Pots slide on a painted turning shelf, so it needs a loose, washable cover that a user can take out without dismantling anything. The shelf is a disc of 395 mm radius with a quarter cut away along lines 80 mm off its axis; a fixed pole passes through the middle, inside a raised cap 112 mm across, and guard posts along the whole outline reach 19 mm in from the edge. There are 100,000 shelves a year to cover.

Grip and washing both suit a rubber sheet, here 1 mm EPDM: thin enough to fold out past the guard, and heavy enough to lie flat without glue. A steel-rule die cuts the whole outline in one stroke.

The outline follows the shelf's, 20 mm further in, so it clears the posts by 1 mm and cannot wander far between them. The hole is 116 mm across, 2 mm clear of the cap all round.

A closed ring could not come off the pole, so a 2 mm slit runs from the hole to the corner of the cut-away quarter. That is the shortest way out, about 48 mm, and it leaves the rest of the sheet whole. The slit's four corners are rounded to 4 mm, so that they do not curl or start a tear when the mat is pulled off.

The model, in OpenSCAD:

```openscad
// Mat.

$fn = 360;

TRAY_R = 395;
NOTCH = 80;
TIP_R = 45;
THROAT_R = 30;
MAT_T = 1;
MAT_IN = 20;
MAT_HOLE = 116;
MAT_SLIT = 2;

DIAGONAL = -45;

// Disc with the quarter toward +x, -y cut out.
module tray_outline(inset = 0) {
    tip_r = TIP_R - inset;
    throat_r = THROAT_R + inset;

    // throat
    offset(r = -throat_r) offset(delta = throat_r)
        // tips
        offset(r = tip_r) offset(delta = -tip_r)
            difference() {
                circle(r = TRAY_R - inset);
                translate([NOTCH - inset, inset - NOTCH - TRAY_R])
                    square(TRAY_R);
            }
}

// Slit from the hole to the notch, so that it comes off the pole for washing.
module mat_outline() {
    offset(r = 2 * MAT_SLIT) offset(delta = -2 * MAT_SLIT)
        difference() {
            tray_outline(MAT_IN);
            circle(d = MAT_HOLE);
            rotate(DIAGONAL)
                translate([0, -MAT_SLIT / 2])
                    square([TRAY_R, MAT_SLIT]);
        }
}

linear_extrude(height = MAT_T)
    mat_outline();
```
